A power board sits above a drone's battery, right under a hatch. The tray carries the board and must come out in one piece to free the battery. All positions are from the tray's centre.

- Board: 180 × 110 mm, on 12 mm hexagon spacers with M3 threads, at the centre and at x = ±80, y = ±50. M3 × 10 screws hold the spacers from below.
- Supports: two ledges between x = ±86 and ±106, 12 mm thick, with pilot holes at x = ±96, y = ±42 for 2.9 × 16 mm tapping screws.
- Keels rise at x = ±106.
- The battery's buckles end 8 mm below the ledges' tops.
- Load: about 0.3 kg at 3 g, with engine vibration.
- Needed: 12 a year.

With about 9 N to carry, the tray mainly has to be light, flat and insulating under a live board. Laser-cut birch plywood does that, and 6 mm leaves the M3 × 10 screws 4 mm of thread in the spacers.

It is 211 mm wide, so it drops between the keels with 0.5 mm on each side, and 114 mm long, 2 mm more than the board at each end. Two windows of 56 × 76 mm take out about a third of the area. They leave a 28 mm rib down the middle, where the fifth spacer stands and stops the board from drumming.

All nine holes are 3.4 mm. The tapping screws therefore pass freely and bite only in the ledges. The underside is flat apart from five low screw heads, so the battery's buckles stay clear.

The model, in CadQuery:

```python
"""Board tray. Carries the power board right under the front hatch, and lifts out to free the battery.
Here y counts from the drone's main axle, so the tray's centre lies at y = -867; its underside lies at z = 0."""

import cadquery as cq

HANDS = (1, -1)  # left, right
FRAME_T = 6
KEEL_X = 106
LEDGE = (20, 110)
TRAY_SCREW_Y = 42
BOARD = (180, 110, 1.6)
BOARD_HOLES = (160, 100)
BOARD_Y = -867
BOARD_SCREWS = [(0, 0)] + [(x * BOARD_HOLES[0] / 2, y * BOARD_HOLES[1] / 2) for x in HANDS for y in HANDS]
BOARD_POSTS = [(x, BOARD_Y + y) for x, y in BOARD_SCREWS]
TRAY_SCREWS = [(hand * (KEEL_X - LEDGE[0] / 2), BOARD_Y + way * TRAY_SCREW_Y) for hand in HANDS for way in HANDS]

windows = (
    cq.Workplane("XY", origin=(0, BOARD_Y, 0))
    .rarray(84, 1, 2, 1)
    .rect(56, 76)
    .extrude(FRAME_T)
    .edges("|Z")
    .fillet(12)
)
holes = cq.Workplane("XY").pushPoints(BOARD_POSTS + TRAY_SCREWS).circle(1.7).extrude(FRAME_T)

tray = (
    cq.Workplane("XY", origin=(0, BOARD_Y, 0))
    .rect(2 * KEEL_X - 1, BOARD[1] + 4)
    .extrude(FRAME_T)
    .edges("|Z")
    .fillet(6)
    .cut(windows)
    .cut(holes)
)

result = tray
```
